This part cushions landings under each motor of a 60 g quadcopter, on hard hall floors and on carpet. Take the centre of the motor cup's underside as datum.

The underside is flat and 8.2 mm across. In it is a hole with a 5 mm mouth that narrows to 4.2 mm at the top of a 1.5 mm thick floor. A slot 1.1 mm wide cuts the hole's edge on one side. Above the floor the cup is 6.4 mm across, and the motor stands 4.8 mm up, with two flexible 0.85 mm leads in between.

A hard fall can put about 17 N on one foot before the arm gives. It goes in by hand from below, must not drop out in flight, and pilots should be able to replace it. We use 80,000 a year.

Silicone suits this job: it is soft enough to cushion the cup and to pull its own barb through the hole. It is pressed in a mould that parts at the shoulder, and the barb strips out without a slide.

The sole is a hemisphere 7.2 mm across, so it meets the floor the same way at any tilt and stays within the 8.2 mm underside. It stands 4.7 mm proud.

The 4.3 mm stem is squeezed by 0.1 mm at the hole's narrow end. Above it a 5.8 mm barb overlaps the 4.2 mm edge by 0.8 mm all round, enough to hold across the slot. The barb tapers to 3.6 mm, which finds the 5 mm mouth easily. It rises only 1.5 mm above the floor and leaves the rest of the height to the leads.

CAD program (CadQuery, mm):

```python
"""Foot, sole down. z = 0 is the sole's lowest point; the centre of the cup's underside, the brief's datum, is at z = 4.7."""

import math

import cadquery as cq

BELLY = 14
PLATE = 3
DECK = BELLY + PLATE
CUP = [(4.1, 4.7), (4.5, 6.4), (5.4, 7.4), (5.8, 10.5), (6.1, BELLY), (6.05, DECK), (5.9, 20.5), (5.5, 24), (5.2, 24.4)]  # radius, z
CUP_BOTTOM = CUP[0][1]
CUP_FLOOR = 1.5
FOOT_HOLE = 4.2
FOOT_D = 7.2
FOOT_STEM, FOOT_BARB, FOOT_LIP, FOOT_BARB_L = 4.3, 5.8, 0.7, 1.5

r, floor = FOOT_D / 2, CUP_BOTTOM + CUP_FLOOR
foot = (
    cq.Workplane("XZ")
    .moveTo(0, 0)
    .threePointArc((r * math.sqrt(0.5), r - r * math.sqrt(0.5)), (r, r))
    .lineTo(r, CUP_BOTTOM)
    .lineTo(FOOT_STEM / 2, CUP_BOTTOM)
    .lineTo(FOOT_STEM / 2, floor)
    .lineTo(FOOT_BARB / 2, floor)
    .lineTo(FOOT_BARB / 2, floor + FOOT_LIP)
    .lineTo(FOOT_HOLE / 2 - 0.3, floor + FOOT_BARB_L)
    .lineTo(0, floor + FOOT_BARB_L)
    .close()
    .revolve(360, (0, 0, 0), (0, 1, 0))
)

result = foot
```
